- Task: the middle step of a speed-up train in a music movement. It is driven by the drum's gear and drives a small pinion.
- Datum: the inner face of the left bearing wall, x = 0. The right wall's inner face is at x 4.9. Both are 0.8 mm steel with 1.3 mm holes on the part's axis. The right wall is bent shut on the part once its left pivot is in.
- Drum gear: acetal, module 0.375, 46 teeth, 20°, no profile shift; at x 2.75 to 4.25, axis 10.31 mm away.
- Driven pinion: acetal, module 0.28, 7 teeth, 20°, profile shift +0.5; at x 1.1 to 4.8, axis 6.58 mm away.
- Step-up wanted: 5.75 from the drum, then about 5.7.
- Torque from the drum: 23 N·mm at most. This part turns at about 22 rpm.
- A drop of oil, indoors. 100,000 a year.

The ratios fix the teeth: 46/5.75 gives a pinion of 8, and 7 × 5.7 gives a wheel of 40. Both are moulded in one piece with the axle, so they cannot slip or run out of true with each other.

The neighbours are acetal, so this gear is nylon PA6; unlike plastics wear each other less. The drum's teeth push with 23/8.6 = 2.7 N, which the pinion bears over the full 1.5 mm of the drum gear's width.

The wheel is 0.85 mm thick and sits at x 1.5 to 2.35, 0.4 mm clear of the drum gear. The pinion runs from there to the right wall. Its profile shift of +0.5 thickens tooth feet that would otherwise be deeply undercut. The wheel has −0.5, which keeps the 6.58 mm centres.

The 1.2 mm pivots have bevelled ends that find their holes. The body leaves 0.1 mm of play at each wall. The gate is on a pivot's end, away from the teeth.

CAD program (CadQuery, mm):

```python
"""Intermediate gear, along z: the brief's x = 0 is at z = 21.5.

The axes' y and z are the movement's, and are this part's x and y directions.
"""

import cadquery as cq
from math import acos, atan2, cos, degrees, pi, radians, sin, tan

ARBOR = cq.Vector(12.6, 31.4)
PIVOT_RUN = 0.1
DRUM = cq.Vector(ARBOR.y, 9.9)  # y and z of the axis
END_PLAY = 0.1
WORM = cq.Vector(11.5, 10.5)
BRACKET_T = 0.8
IDLER_TAB_X = 20.7
SIDE_X = 26.4
PIVOT_HOLE = 1.3
PIVOT_STUB = 0.8
PIVOT_LEAD = 0.15
HUB_D = 2.6
IDLER_X = (23, 23.85)
PIVOT_D = PIVOT_HOLE - PIVOT_RUN
WORM_PITCH_D = 0.85
PRESSURE = radians(20)
DRUM_GEAR, IDLER_PINION = (0.375, 46, 0, 0.95, 0.1), (0.375, 8, 0.5, 0.8, 0)
IDLER_WHEEL, WHEEL_PINION = (0.28, 40, -0.5, 1, 0.07), (0.28, 7, 0.5, 0.8, 0)
WORM_WHEEL = (0.35, 26, -0.1, 0.45, 0.06)
WHEEL = cq.Vector(WORM.y + (WORM_PITCH_D + WORM_WHEEL[0] * WORM_WHEEL[1]) / 2, 4.95)  # y and z of the axis


def centres(a, b):
    """Centre distance of two spur gears."""
    return a[0] * ((a[1] + b[1]) / 2 + a[2] + b[2])


def bearing(a, b):
    """Direction from a to b, in degrees."""
    return degrees(atan2(b.y - a.y, b.x - a.x))


def ray(r, angle):
    return r * cos(radians(angle)), r * sin(radians(angle))


def idler_axis():
    """y and z at which the intermediate gear meshes with both neighbours."""
    near, far, span = centres(IDLER_WHEEL, WHEEL_PINION), centres(DRUM_GEAR, IDLER_PINION), (DRUM - WHEEL).Length
    angle = bearing(WHEEL, DRUM) + degrees(acos((near**2 + span**2 - far**2) / (2 * near * span)))
    return WHEEL + cq.Vector(*ray(near, angle))


IDLER = idler_axis()


def root_radius(module, teeth, shift, *_):
    return module * (teeth / 2 + shift - 1.25)


def tooth(module, teeth, shift, addendum, thinning, pressure=PRESSURE):
    """Radii up the flank of one involute tooth, each with the tooth's half angle there."""
    pitch = module * teeth / 2
    base, tip = pitch * cos(pressure), pitch + module * (shift + addendum)
    involute = lambda r: tan(a := acos(min(base / r, 1))) - a
    half = (module * (pi / 2 + 2 * shift * tan(pressure)) - thinning) / (2 * pitch) + involute(pitch)
    root = root_radius(module, teeth, shift)
    return [(r, degrees(half - involute(r))) for r in (root, base, (base + tip) / 2, tip)]


def spur(gear, angle, start, end, gap=False):
    """A spur gear along z, with a tooth (or a gap) toward that angle."""
    flank = tooth(*gear)
    root, half = flank[0]
    step = 360 / gear[1]
    first = angle + gap * step / 2
    outline = cq.Workplane("XY", origin=(0, 0, start)).moveTo(*ray(root, first - half))
    for i in range(gear[1]):
        middle = first + i * step
        rise, fall = [[ray(r, middle + side * a) for r, a in flank] for side in (-1, 1)]
        outline = (
            outline.lineTo(*rise[1])
            .threePointArc(rise[2], rise[3])
            .lineTo(*fall[3])
            .threePointArc(fall[2], fall[1])
            .lineTo(*fall[0])
            .threePointArc(ray(root, middle + step / 2), ray(root, middle + step - half))
        )
    return outline.close().extrude(end - start)


def pivots(start, end):
    """A gear's axle along z, with a lead-in at each end."""
    r = PIVOT_D / 2
    return (
        cq.Workplane("XZ")
        .polyline([
            (0, start),
            (r - PIVOT_LEAD, start),
            (r, start + PIVOT_LEAD),
            (r, end - PIVOT_LEAD),
            (r - PIVOT_LEAD, end),
            (0, end),
        ])
        .close()
        .revolve(360, (0, 0, 0), (0, 1, 0))
    )


left, right = IDLER_TAB_X + BRACKET_T + END_PLAY, SIDE_X - END_PLAY
hub = cq.Workplane("XY", origin=(0, 0, left)).circle(HUB_D / 2).extrude(IDLER_X[0] - left)

result = (
    pivots(left - PIVOT_STUB, right + PIVOT_STUB)
    .union(hub)
    .union(spur(IDLER_WHEEL, bearing(IDLER, WHEEL), *IDLER_X))
    .union(spur(IDLER_PINION, bearing(IDLER, DRUM), IDLER_X[1], right, gap=True))
)
```
